Design the tub of a bench box for 96 pipette tips; 200,000 a year. Heights are from the bench, plan sizes from the centre, front at −y.

- **Tray:** outline 117.2 x 80.7 mm; its lower edge lands at 52.5 and carries 150 N on one row. Eight sprung barbs, 5.4 wide, at x ±40.5 (long sides) and y ±22.5 (ends), reach 40.9 and 59.2 out at height 54.3. They must snap in and pull free. Fingers need its 23 mm tabs, mid long sides, from 65.5 up. Tips hang to 3.5.
- **Lid:** lands at 68.5, skirt inside 124.8 x 88.3. Mid long sides it dips 4.2, 29 wide, ends at 45°. Clips: bore 3.25, width 5.3, at x ±40, y 47.8, height 61.5; 22 N each, rearward. Latch window: 8 x 2.2, lower edge 61.3, through y −44.3 to −45.9.
- **Box below:** corner ridges, 102.4 x 63.9 outside, 0.6 high.
- Steam, 121 °C.

The lid's clips and latch both work near height 61.5, so I put the mould's parting plane there. It runs through the axes of the hinge pins and along the lug's square underside, and the tool needs no slides. PP, injection moulded, bears the steam.

The walls are 1.5 mm, with 3° of draft below the parting plane. Inside, 36 ribs end at 52.5 as the tray's seat and fade toward the floor. The barbs get blind grooves 0.25 mm deep with 45° edges, shallow enough to strip off the core.

The recess for the ridges is 0.7 mm deep and the floor over it 1.2 mm, so the tips clear it by 1.6 mm.

The pins are 3 mm thick between cheeks. At 22 N they see about 16 MPa. The lug is 6.6 mm wide and reaches y −45.9, which fills the window's 1.6 mm depth. Notches 4.5 mm deep bare the tabs and take the lid's dips.

The model, in build123d:

```python
"""Base."""

from math import radians, tan
from build123d import *

RIM_L, RIM_W, RIM_R = 121.5, 85, 10.5
RIM_Z, TRAY_Z = 68.5, 65.5
BASE_DRAFT, FOOT_R, NOTCH_W, NOTCH_DEPTH = 3, 2, 30, 4.5
BASE_WALL = 1.5
FLOOR_T = 1.2
RIB_DRAFT = 0.5
LUG_W, PART_DROP = 6.6, 7  # the lug's underside and the hinge pins lie on the parting line, this far under the rim
LUG_GRIP, LUG_LAND = 1.6, 0.8  # the lug's section
RECESS_DEPTH, STACK_PLAY = 0.7, 0.3  # stacking recess under the floor
SEAT_T, SEAT_OUT = 0.8, 2.6  # ribs under those of the tray, fading toward the floor
GROOVE_W, GROOVE_DEPTH = 6.4, 0.25  # blind grooves for the tray's barbs, as deep as strips off the core
COLUMNS, ROWS, PITCH = 12, 8, 9  # pitch 9
TRAY_H = 13
LEAD_IN = 1.6
TONGUE_XS, TONGUE_YS = (-40.5, 40.5), (-22.5, 22.5)  # spring tongues that hold the tray, near the corners, where the base is stiff
BARB_LAND = 0.4
LID_W = 85.5
LID_DRAFT = 1.5
FLANGE_T = 1.6
FLANGE_OUT = 3
PANE_L = 100
PANE_W = 61.5
RIDGE_T = 1.2
HINGE_X = 40
GUSSET_GAP = 4
GUSSET_T = 1.3
HINGE_Y = 47.8
PIN_D = 3
CHEEK_T, CHEEK_R, CHEEK_H, CHEEK_PLAY = 1.5, 2.4, 10, 0.4


def lean(height, draft):
    return height * tan(radians(draft))


def wall_y(z):
    """Half the base's outside width at height z, under the parting line."""
    return RIM_W / 2 - lean(PART_Z - z, BASE_DRAFT)


def skirt_y(drop):
    """Half the lid's width over the skirt, so far under the rim."""
    return LID_W / 2 + FLANGE_OUT + lean(drop, LID_DRAFT)


PART_Z, SEAT_Z, FLOOR_Z = RIM_Z - PART_DROP, TRAY_Z - TRAY_H, RECESS_DEPTH + FLOOR_T
GRID_XS, GRID_YS = ([PITCH * (i - count / 2) for i in range(1, count)] for count in (COLUMNS, ROWS))
GROOVE_Y = wall_y(SEAT_Z + LEAD_IN + BARB_LAND + GROOVE_DEPTH) - BASE_WALL + GROOVE_DEPTH
CLIP_W = GUSSET_GAP + GUSSET_T
CHEEK_SPAN = CLIP_W + 2 * CHEEK_PLAY + CHEEK_T


def block(length, width, radius, z0, z1, draft, inset=0, edge=0):
    """A block with round corners that narrows from z0 to z1, where its edge may be rounded."""
    with BuildPart() as part:
        with BuildSketch(Plane((0, 0, z0), x_dir=(1, 0, 0), z_dir=(0, 0, z1 - z0))):
            RectangleRounded(length - 2 * inset, width - 2 * inset, radius - inset)
        extrude(amount=abs(z1 - z0), taper=draft)
        if edge:
            fillet(part.edges().group_by(Axis.Z)[-1 if z1 > z0 else 0], edge)
    return part.part


def prism(outline, width):
    """An outline of (y, z) points, extruded evenly along X."""
    with BuildPart() as part:
        with BuildSketch(Plane.YZ):
            Polygon(*outline, align=None)
        extrude(amount=width / 2, both=True)
    return part.part


def rib(outline, thickness, z0, z1):
    """A rib with an outline of (y, z) points, drafted from its thickness at z0 toward z1."""
    thin = thickness / 2 - lean(abs(z1 - z0), RIB_DRAFT)
    with BuildPart() as part:
        with BuildSketch(Plane.XZ):
            Polygon((-thickness / 2, z0), (thickness / 2, z0), (thin, z1), (-thin, z1), align=None)
        extrude(amount=RIM_L, both=True)
        add(prism(outline, 2 * thickness), mode=Mode.INTERSECT)
    return part.part


def on_walls(xs, ys):
    """Places for what is drawn on the rear wall: at xs on both long walls, at ys on both end walls."""
    ends = (RIM_L - RIM_W) / 2
    return [Rot(Z=a) * Pos(x, 0) for a in (0, 180) for x in xs] + [Rot(Z=a) * Pos(y, ends) for a in (90, 270) for y in ys]


def notch(rim, grow=0):
    """The finger notch, with ends at 45 degrees, through both long sides of a rim; grow offsets it."""
    with BuildPart() as part:
        with BuildSketch(Plane.XZ.shift_origin((0, 0, rim))):
            Trapezoid(NOTCH_W + 2 * NOTCH_DEPTH, 2 * NOTCH_DEPTH, 45, rotation=180)
            offset(amount=grow, kind=Kind.INTERSECTION)
        extrude(amount=RIM_W, both=True)
    return part.part


def tub_room():
    """The base's inside under the parting line, with a flat floor."""
    return block(RIM_L, RIM_W, RIM_R, PART_Z, FLOOR_Z, BASE_DRAFT, BASE_WALL, FOOT_R / 2)


def groove():
    """A blind groove for a barb, with roof and sill at 45 degrees."""
    low, roof = SEAT_Z + LEAD_IN - BARB_LAND, SEAT_Z + LEAD_IN + BARB_LAND
    return prism([(GROOVE_Y - 1, low - 1), (GROOVE_Y, low), (GROOVE_Y, roof), (GROOVE_Y - 1, roof + 1)], GROOVE_W)


with BuildPart() as base:
    # Tub, and over its parting line a band whose top the lid's flange covers
    add([block(RIM_L, RIM_W, RIM_R, PART_Z, 0, BASE_DRAFT, edge=FOOT_R), block(RIM_L, RIM_W, RIM_R, PART_Z, RIM_Z, RIB_DRAFT)])
    add([tub_room(), block(RIM_L, RIM_W, RIM_R, PART_Z, RIM_Z, -RIB_DRAFT, BASE_WALL), notch(RIM_Z)], mode=Mode.SUBTRACT)
    # The recess that takes the ridges of the box below
    add(block(PANE_L, PANE_W, 0.5, 0, RECESS_DEPTH, 10, inset=-RIDGE_T - STACK_PLAY), mode=Mode.SUBTRACT)
    # Ribs whose tops are the tray's seat
    front = wall_y(SEAT_Z) - BASE_WALL - SEAT_OUT
    outline = [(front - lean(SEAT_Z, RIB_DRAFT), 1), (wall_y(1) - 1, 1), (wall_y(SEAT_Z) - 1, SEAT_Z), (front, SEAT_Z)]
    with Locations(*on_walls(GRID_XS, GRID_YS)):
        add(rib(outline, SEAT_T + 2 * lean(SEAT_Z, RIB_DRAFT), 0, SEAT_Z))
    with Locations(*on_walls(TONGUE_XS, TONGUE_YS)):
        add(groove(), mode=Mode.SUBTRACT)
    # Latch lug: its underside is square, so that lifting the lid can't cam it off
    root, top, tip = (BASE_WALL - RIM_W) / 2, RIM_Z - NOTCH_DEPTH, FLANGE_T - skirt_y(PART_DROP) - LUG_GRIP
    add(rib([(-RIM_W / 2, top), (tip + 0.05, PART_Z + LUG_LAND), (tip, PART_Z), (root, PART_Z), (root, top)], LUG_W, PART_Z, RIM_Z))
    # Hinge pins, each between two cheeks
    rear, foot = HINGE_Y + CHEEK_R, PART_Z - CHEEK_H
    cheek = [(-root, top + 1), (rear - 1.2, PART_Z + CHEEK_R), (rear - 0.1, PART_Z + CHEEK_R / 2), (rear, PART_Z),
             (rear - 0.1, PART_Z - CHEEK_R / 2), (wall_y(foot) - BASE_WALL / 2, foot)]
    with GridLocations(2 * HINGE_X, 0, 2, 1):
        with GridLocations(CHEEK_SPAN, 0, 2, 1):
            add([rib(cheek, CHEEK_T, PART_Z, z) for z in (RIM_Z, foot)])
        with Locations((0, HINGE_Y, PART_Z)):
            Cylinder(PIN_D / 2, CHEEK_SPAN, rotation=(0, 90, 0))

result = base.part
```
